- Carries a robot's front motor driver, voltage converter and control board above the front gearmotors, about 0.6 kg in all, so that they can be wired on the bench and fitted together.
- Distances are from the hull's middle: forward, and to each side.
- Supports: four posts with M5 threads, at 90 and 238 forward, ±122 to the sides.
- Driver: 64 × 124 mm, M4 holes 44 × 136 apart; it gives off heat.
- Converter: 72 × 44, two M4 holes 86 apart.
- Board: 130 × 70, M3 holes 120 × 60 apart, to stand 7 mm clear.
- The battery and its straps lift out past this part. Keep free everything up to 70 forward and, within ±75, up to 102.
- Motor cables rise 214 forward, within ±43.
- The hull is 360 wide inside and ends at 288. This part goes in from above, where flanges leave an opening 300 wide that ends at 258.
- Dry, with jolts from rough ground. 60 a year.

All three units fit on one flat sheet if it is shaped round what has to pass it. The outline is 168 × 296 mm. A notch 26 deep and 153 wide lets the straps out, and one 64 deep and 104 wide lets the motor cables up.

Between the notches a bridge of 78 mm remains, and the driver lies along it. That keeps it central, with the converter on one side and the board on the other.

The sheet is 5052 aluminium, 3 mm thick, laser cut and left bare. It draws heat from the driver's base, and it is thick enough to press clinch nuts into. Six 5.4 mm holes take M4 nuts, so the units unscrew from above with nobody holding a nut below. Four 4.2 mm holes are for the board's standoffs. The one at 105 forward and 81 to the side sets the size of the strap notch: if that were 28 deep and 164 wide, its rounded corner would cut 1.4 mm into the hole, which then couldn't hold its standoff. With the notch at 26 by 153, the hole's centre is 6.2 mm from the edge, where a clinched M3 standoff needs about 6, and the straps still have 2 mm at the notch's end and 1.5 mm at each side.

The post holes are 6.6 mm for M5, because the posts stand on welded parts. All corners of the outline are rounded to 5 mm, which spares the cables.

The model, in CadQuery:

```python
"""Electronics plate, its underside at z = 0. Forward is toward -x."""

import cadquery as cq

SIDES = (-1, 1)
WIDE = {4: 5.5, 5: 6.6}  # clearance holes that take up the scatter of bends and welds
CLINCH = {3: 4.2, 4: 5.4, 5: 6.4, 6: 8.7}  # holes for clinch nuts by thread
CROSS_X = 90
POST_X = 238
POST_Y = 122
PLATE_X, PLATE_W, PLATE_T = (78, 246), 296, 3  # one plate over each axle; the battery lifts out between them
STRAP_NOTCH, LEAD_NOTCH = (104, 153), (182, 104)  # where each ends, cut in from the plate's edge, and its width; the first spares a standoff's hole
DRIVER_X = 140
DRIVER_HOLES = [(x * 22, y * 68) for x in SIDES for y in SIDES]
CONVERTER_AT, CONVERTER_EARS = (-165, -112), 43
BOARD_AT = (-165, 111)
BOARD_HOLES = [(x * 60, y * 30) for x in SIDES for y in SIDES]


def ears(at, dx=0, dy=0):
    """The two screw holes of a unit that stands at this place."""
    return [(at[0] + s * dx, at[1] + s * dy) for s in SIDES]


FRONT_HOLES = [(x - DRIVER_X, y) for x, y in DRIVER_HOLES] + ears(CONVERTER_AT, dx=CONVERTER_EARS)
POST_HOLES, LONG_POST_HOLES = [[(x * at, y * POST_Y) for x in SIDES for y in SIDES] for at in (CROSS_X, POST_X)]
way = -1
units = FRONT_HOLES
standoffs = [(BOARD_AT[0] + x, BOARD_AT[1] + y) for x, y in BOARD_HOLES]

near, far = PLATE_X
posts = [(x, y) for x, y in POST_HOLES + LONG_POST_HOLES if x * way > 0]
strap_notch = cq.Workplane("XY").rect(2 * STRAP_NOTCH[0], STRAP_NOTCH[1]).extrude(PLATE_T)
lead_notch = (
    cq.Workplane("XY")
    .moveTo(way * far, 0)
    .rect(2 * (far - LEAD_NOTCH[0]), LEAD_NOTCH[1])
    .extrude(PLATE_T)
)
plate = (
    cq.Workplane("XY")
    .moveTo(way * (near + far) / 2, 0)
    .rect(far - near, PLATE_W)
    .extrude(PLATE_T)
    .cut(strap_notch)
    .cut(lead_notch)
    .edges("|Z")
    .fillet(5)
)
for holes, d in ((posts, WIDE[5]), (units, CLINCH[4]), (standoffs, CLINCH[3])):
    plate = plate.cut(cq.Workplane("XY").pushPoints(holes).circle(d / 2).extrude(PLATE_T))

result = plate
```
